A servo motor turns a robot's column on its base through this gear. It meshes with an 83-tooth spur gear of module 2, 16 mm wide, at 110 mm centre distance. From the motor's flange, the mating teeth lie between 44 and 60 mm. The motor shaft is 22 mm in diameter and ends at 55 mm, with a 6 mm key, a shoulder at 10 mm and an M8 thread in its end. Peak torque is 28 N m, reversing, at up to 3,000 rpm, in a greased, closed room. The gear must pass a 70 mm opening with the motor. Annual demand is 400.

The centre distance fixes the count: 2 × 110/2 − 83 = 27 teeth, 58 mm over the tips, which passes the 70 mm opening. The peak tooth force is 28/0.027 = 1,040 N, only about 93 MPa at the root over the 16 mm mesh. Wear over millions of reversals matters more, so the gear is 16MnCr5, hobbed and case hardened, with the bore ground afterwards.

The teeth run from 43 to 61 mm, 1 mm beyond the mate at each end, so small errors in height don't narrow the contact. A 40 mm hub reaches back to the shaft's shoulder. It is smaller than the 49 mm root circle, so the hob runs out freely.

The bore ends at 55.5 mm, half a millimetre beyond the shaft, in a 31 mm recess. A washer and screw there press the hub against the shoulder, and the key carries the torque.

The part in CadQuery (millimetres):

```python
"""J1 pinion."""

from math import acos, cos, degrees, hypot, pi, radians, sin, tan
import cadquery as cq

LEAD = 0.5  # chamfer on spigots, bores and shaft ends


def polar(r, angle, x=0, y=0):
    return x + r * cos(radians(angle)), y + r * sin(radians(angle))


class Gear:
    def __init__(self, module, teeth, shift=0, thinner=0.08):
        self.module = module
        self.teeth = teeth
        self.shift = shift
        self.thinner = thinner  # its half of the backlash


SERVO_SHAFT, SERVO_KEY = 22, 6
SHAFT_COLLAR = 10  # the shoulder on a large motor's shaft
J1_PINION = Gear(2, 27)

# levels from the motor's flange
HUB_D, HUB_END = 40, 43
RECESS_D, RECESS_START = 31, 55.5
END = 61


def flank(gear, teeth):
    """Radius and half angle of an involute tooth of 20 degrees, from its form circle to its tip."""
    m, pitch = gear.module, gear.module * teeth / 2
    base, involute = pitch * cos(radians(20)), lambda a: tan(a) - a
    half = (pi * m / 2 + 2 * gear.shift * m * tan(radians(20)) - gear.thinner) / (2 * pitch) + involute(radians(20))
    low, tip = max(base, hypot(pitch - (1 - gear.shift) * m, (1 - gear.shift) * m / tan(radians(20)))), pitch + m * (1 + gear.shift)
    return [(r, half - involute(acos(base / r))) for r in (low, (low + tip) / 2, tip)]


def gear_sketch(gear, level):
    points, step = flank(gear, gear.teeth), 2 * pi / gear.teeth
    low, middle, tip = points
    root = gear.module * (gear.teeth / 2 - 1.25 + gear.shift)
    foot = (root + 0.02 * gear.module, max(low[1] + 0.3 * gear.module / root, step / 2 - 0.16 * gear.module / root))
    foot = (foot[0], min(foot[1], step / 2 - 0.05 * gear.module / root))
    knee = (root + 0.3 * (low[0] - root), low[1] + 0.3 * (foot[1] - low[1]))

    def at(p, side, tooth):
        return polar(p[0], degrees(tooth * step + side * p[1]))

    sketch = cq.Workplane("XY", origin=(0, 0, level)).moveTo(*at(foot, -1, 0))
    for k in range(gear.teeth):
        if k:
            sketch = sketch.lineTo(*at(foot, -1, k))
        sketch = (
            sketch
            .threePointArc(at(knee, -1, k), at(low, -1, k))
            .threePointArc(at(middle, -1, k), at(tip, -1, k))
            .lineTo(*at(tip, 1, k))
            .threePointArc(at(middle, 1, k), at(low, 1, k))
            .threePointArc(at(knee, 1, k), at(foot, 1, k))
        )
    return sketch.close()


def keyway(shaft, key):
    """How far a hub's keyway reaches from the axis (DIN 6885)."""
    return shaft / 2 + {3: 1.4, 4: 1.8, 5: 2.3, 6: 2.8, 8: 3.3}[key]


hub = (
    cq.Workplane("XY", origin=(0, 0, SHAFT_COLLAR))
    .circle(HUB_D / 2)
    .extrude(HUB_END - SHAFT_COLLAR)
    .faces("<Z")
    .chamfer(LEAD)
)

# shaft bore and the recess at its far end, with their chamfers
bore_r, recess_r = SERVO_SHAFT / 2, RECESS_D / 2
bore = (
    cq.Workplane("XZ")
    .polyline([
        (0, SHAFT_COLLAR),
        (bore_r + LEAD, SHAFT_COLLAR),
        (bore_r, SHAFT_COLLAR + LEAD),
        (bore_r, RECESS_START - LEAD),
        (bore_r + LEAD, RECESS_START),
        (recess_r, RECESS_START),
        (recess_r, END - LEAD),
        (recess_r + LEAD, END),
        (0, END),
    ])
    .close()
    .revolve(360, (0, 0), (0, 1))
)

key_slot = cq.Workplane("XY", origin=(0, 0, SHAFT_COLLAR)).box(
    keyway(SERVO_SHAFT, SERVO_KEY), SERVO_KEY, END - SHAFT_COLLAR, centered=(False, True, False)
)

pinion = (
    gear_sketch(J1_PINION, HUB_END)
    .extrude(END - HUB_END)
    .union(hub)
    .cut(bore)
    .cut(key_slot)
)

result = pinion
```
